- Takes the torque off a small DC motor's shaft in two different gearboxes of a household robot; one piece must suit both.
- Shaft: 2 mm, flatted to 1.5 mm across over its last 4.3 mm; the flat ends in a shoulder.
- Driven gear: 40 teeth, module 0.5, 20 degrees, profile shift -0.3, 3 mm wide, 13 mm between axes. Ratio 3.33:1.
- That gear begins 0.4 mm from the shaft's shoulder in one gearbox and 0.3 mm in the other.
- A fixed stop stands 4.7 mm from the shoulder.
- 5,600 rpm; 2.5 mN m steady, 7 mN m at peak. Greased, indoors.
- 200,000 a year.

A ratio of 3.33 against 40 teeth means 12 teeth. At 20 degrees so few teeth are undercut unless the profile is shifted by at least 0.298, so I shift it by +0.3. That also cancels the gear's -0.3 and keeps the 13 mm between axes.

The peak force on a tooth is 7 mN m / 3 mm = 2.3 N, which acetal carries easily, and it runs quietly with little grease. Moulding gives teeth and flatted bore in one shot.

The face is 3.7 mm wide, so it covers the 3 mm gear with at least 0.3 mm over at each end in both gearboxes. The root circle is 5.05 mm, which leaves 1.5 mm round the bore. The bore is 0.02 mm under the shaft for a light press, and the flat carries the torque. If the pinion creeps, the fixed stop holds it after 1 mm.

CAD program (CadQuery, mm):

```python
"""Motor pinion."""

import math
import cadquery as cq

PINION = (0.5, 12, 0.3)
BACKLASH = 0.1
PINION_FACE = 3.7
PIN_D = 2
SHAFT_FLAT = 1.5
PINION_PRESS = 0.02


def polar(r, degrees):
    return r * math.cos(math.radians(degrees)), r * math.sin(math.radians(degrees))


def teeth(module, count, shift, half_turned=False):
    """An involute spur gear, 20 degrees, with a tooth (or a gap) on the x axis."""
    pressure = math.radians(20)
    pitch, root, tip = (module * (count / 2 + k + shift) for k in (0, -1.25, 1))
    base = module * count / 2 * math.cos(pressure)

    def flank(r, tooth, side):
        roll = math.acos(min(base / r, 1))
        half = (math.pi / 2 + 2 * shift * math.tan(pressure) - BACKLASH / module / 2) / count + math.tan(pressure) - pressure - math.tan(roll) + roll
        return polar(r, 360 * (tooth + half_turned / 2) / count + side * math.degrees(half))

    outline = cq.Workplane("XY").moveTo(*flank(root, 0, -1))
    for k in range(count):
        if k:
            outline = outline.lineTo(*flank(root, k, -1))
        outline = (
            outline.threePointArc(flank(pitch, k, -1), flank(tip, k, -1))
            .lineTo(*flank(tip, k, 1))
            .threePointArc(flank(pitch, k, 1), flank(root, k, 1))
        )
    return outline.close()


def flatted_shaft(length, less=0):
    r = (PIN_D - less) / 2
    flat = SHAFT_FLAT - PIN_D / 2
    half = math.sqrt(r**2 - flat**2)
    return (
        cq.Workplane("XY")
        .moveTo(flat, -half)
        .lineTo(flat, half)
        .threePointArc((-r, 0), (flat, -half))
        .close()
        .extrude(length)
    )


pinion = teeth(*PINION).extrude(PINION_FACE)
pinion = pinion.cut(flatted_shaft(PINION_FACE, PINION_PRESS))

result = pinion
```
